Cutting dust settles on the top of the arm's hinge, where there are a shaft seal and two sensors. Please design the roof over it.

Take the hinge axis as datum, x pointing forward. The carriage's upright face is at x = -150. The lug below is 350 mm wide, narrows from x = 60 and ends at x = 140, 190 mm wide there. Two M8 threaded posts stand on it at x = 110, y = ±70, and carry the roof 80 mm above the lug; everything else is lower. A 2 mm sheet skirt will hang from your edge, flush with it. Two 4 mm sensor cables must rise between skirt and lug. The arm swings 60° each way underneath, and its own cover begins 175 mm from the axis. No load but a leaning hand. We build 60 a year.

This is a flat 2 mm blank in DC01, laser-cut, with the skirt welded under its edge.

The width follows from the cables. At 370 mm, less the skirt's 2 mm, there is 8 mm on each side of the 350 mm lug, room for a 4 mm cable. The back edge stops 1 mm short of the carriage's face.

The nose reaches x = 230, so it overlaps the arm's own cover by 55 mm when the arm is straight. At 60° the edge along the arm's middle is still 214 mm from the axis, 39 mm past the start of that cover. The front corners are cut off from (125, ±185) to (230, ±80), roughly following the lug. Two 9 mm holes take the M8 screws, so lid and skirt lift off together.

CAD program (CadQuery, mm):

```python
"""Hinge lid. The hinge axis stands at x = 380, y = 0 here, and the lid's underside at z = 0."""

import cadquery as cq

CLEAR = {4: 4.5, 5: 5.5, 6: 6.6, 8: 9, 10: 11, 12: 13.5, 16: 17.5, 20: 22, 24: 26}
RAIL_SEAT = 145
RAIL_45 = dict(w=45, h=38, top=60, wide=86, long=140, holes=60, screw=12, tap=10, sink=(20, 17))
HINGE_X = 380
CARRIAGE_X = RAIL_SEAT + RAIL_45["top"]
CARRIAGE_T = 25
CARRIAGE_FACE = CARRIAGE_X + CARRIAGE_T
COVER_Y = 185
COVER_NOSE = 610
COVER_CUT = 105
COVER_POSTS = [(HINGE_X + 110, -70), (HINGE_X + 110, 70)]


def hinge_cover_corners(inset):
    y, nose, cut = COVER_Y - inset, COVER_NOSE - inset, COVER_CUT - inset * 0.6
    return [(CARRIAGE_FACE + 1, -y), (nose - cut, -y), (nose, cut - y), (nose, y - cut), (nose - cut, y), (CARRIAGE_FACE + 1, y)]


def make_hinge_lid():
    return (
        cq.Workplane("XY")
        .polyline(hinge_cover_corners(0))
        .close()
        .pushPoints(COVER_POSTS)
        .circle(CLEAR[8] / 2)
        .extrude(2)
    )


result = make_hinge_lid()
```
